The spindle of a small welding rotary carries a three-jaw chuck and is turned by a gearbox shaft inside it.

Datum: front face of the front bearing, x toward the chuck, in mm.
- Two bearings, 25 bore, at x -7 to 0 and -27 to -20, with a loose spacer between. A lock nut M25 x 1, 7 wide, clamps them from behind.
- A lip seal for a 28 shaft at x 2 to 8. The housing ends at x 8.
- The gearbox's pilot ends at x -36. Its shaft is 14 in diameter with a flat and reaches x -8. It is secured through a radial opening at x -13.5, an M8 x 1 thread in the housing, about 7 mm clear, and an 8 mm hole in the spacer.
- Chuck: 80 diameter, recess 55 x 4, three M6 screws on a 66 circle that reach 11.5 past its back. Its back should be no further out than x 30.
- Bending moment at the front bearing 7.5 N m; torque up to 10 N m.
- Damp, dusty air. 100 a year.

All the working faces are round and must run true, so this is a turned part. C45 steel gives firm threads and a good seal track, and electroless nickel keeps off rust.

The 25 mm journal ends at a shoulder at x 0; the lock nut pulls both inner rings and the spacer against it. Behind the rear bearing comes the M25 x 1 thread with a run-out groove of 23.4 mm. The shoulder, 28 mm in diameter, is also the seal's track.

The flange starts 2 mm clear of the housing and is 80 mm across and 16 thick, so the chuck's screws get their full 11.5 mm of thread. A 3.5 mm spigot of 54.98 mm centres the chuck without touching the bottom of its recess.

A 14 mm bore takes the gearbox shaft, and a radial M5 set screw presses on its flat. With that bore the journal has 1,383 mm³, so 7.5 N m gives 5.4 MPa.

The model, in build123d:

```python
"""Spindle. Its axis is x, toward the chuck; the brief's x 0, the front face of the front bearing, lies at x = 104 here."""

import math
from build123d import *

RIGHT = (1, 0, 0)
LEFT = (-1, 0, 0)
UP = (0, 0, 1)
LEAD_IN = 0.4  # chamfer at the mouth of seats
SPINDLE_BEARING_X, SPINDLE_BEARING_B = (77, 97), 7  # 6805
SEAL_D = 28
SET_SCREW_X = 90.5
SPINDLE_X, SPINDLE_D, SPINDLE_BORE = 69.5, 25, 14
SPINDLE_CHAMFER = 0.5
FLANGE_X, CHUCK_D = (114, 130), 80
SPIGOT_D = 55
SPIGOT_H = 3.5
CHUCK_CIRCLE = 66
CHUCK_SCREWS = [(CHUCK_CIRCLE / 2 * math.sin(math.radians(a)), CHUCK_CIRCLE / 2 * math.cos(math.radians(a))) for a in (30, 150, 270)]


def at(point, way):
    return Plane(point, z_dir=way).location


def holes(points, way, d, depth):
    """Holes into a face that looks along way."""
    with Locations(*[at(p, way) for p in points]):
        Cylinder(d / 2, depth, align=(Align.CENTER, Align.CENTER, Align.MAX), mode=Mode.SUBTRACT)


def lead_in(points, way, d):
    with Locations(*[at(p, way) for p in points]):
        Cone(d / 2 - LEAD_IN, d / 2 + LEAD_IN, 2 * LEAD_IN, align=(Align.CENTER, Align.CENTER, Align.MAX), mode=Mode.SUBTRACT)


def turned(corners, axis=Axis.Z, mode=Mode.ADD):
    """A profile of (radius, length) corners, revolved about a main axis."""
    with BuildSketch(Plane((0, 0, 0), Plane((0, 0, 0), z_dir=axis.direction).x_dir, Plane((0, 0, 0), z_dir=axis.direction).x_dir.cross(axis.direction))) as profile:
        Polygon(*corners, align=None)
    revolve(profile.sketch, axis, mode=mode)


SPINDLE_SHOULDER = SPINDLE_BEARING_X[1] + SPINDLE_BEARING_B
SPINDLE_NOSE = FLANGE_X[1] + SPIGOT_H
SPINDLE_RELIEF = (SPINDLE_BEARING_X[0] - 1.5, SPINDLE_BEARING_X[0] + 0.5, 23.4)
FLANGE_TAPS = [(FLANGE_X[1], y, z) for y, z in CHUCK_SCREWS]

c, r, seal, rim, spigot, bore = SPINDLE_CHAMFER, SPINDLE_D / 2, SEAL_D / 2, CHUCK_D / 2, SPIGOT_D / 2 - 0.01, SPINDLE_BORE / 2
start, end, root = SPINDLE_RELIEF
with BuildPart() as spindle:
    turned([(bore, SPINDLE_X), (r - 2 * c, SPINDLE_X), (r, SPINDLE_X + 2 * c), (r, start), (root / 2, start), (root / 2, end), (r, end), (r, SPINDLE_SHOULDER),
            (seal - c, SPINDLE_SHOULDER), (seal, SPINDLE_SHOULDER + 2 * c), (seal, FLANGE_X[0]), (rim - c, FLANGE_X[0]), (rim, FLANGE_X[0] + c), (rim, FLANGE_X[1] - c), (rim - c, FLANGE_X[1]),
            (spigot, FLANGE_X[1]), (spigot, SPINDLE_NOSE - c), (spigot - c, SPINDLE_NOSE), (bore, SPINDLE_NOSE)], Axis.X)
    lead_in([(SPINDLE_X, 0, 0)], LEFT, SPINDLE_BORE)
    holes(FLANGE_TAPS, RIGHT, 6, FLANGE_X[1] - FLANGE_X[0])
    holes([(SET_SCREW_X, 0, r)], UP, 5, r)

result = spindle.part
```
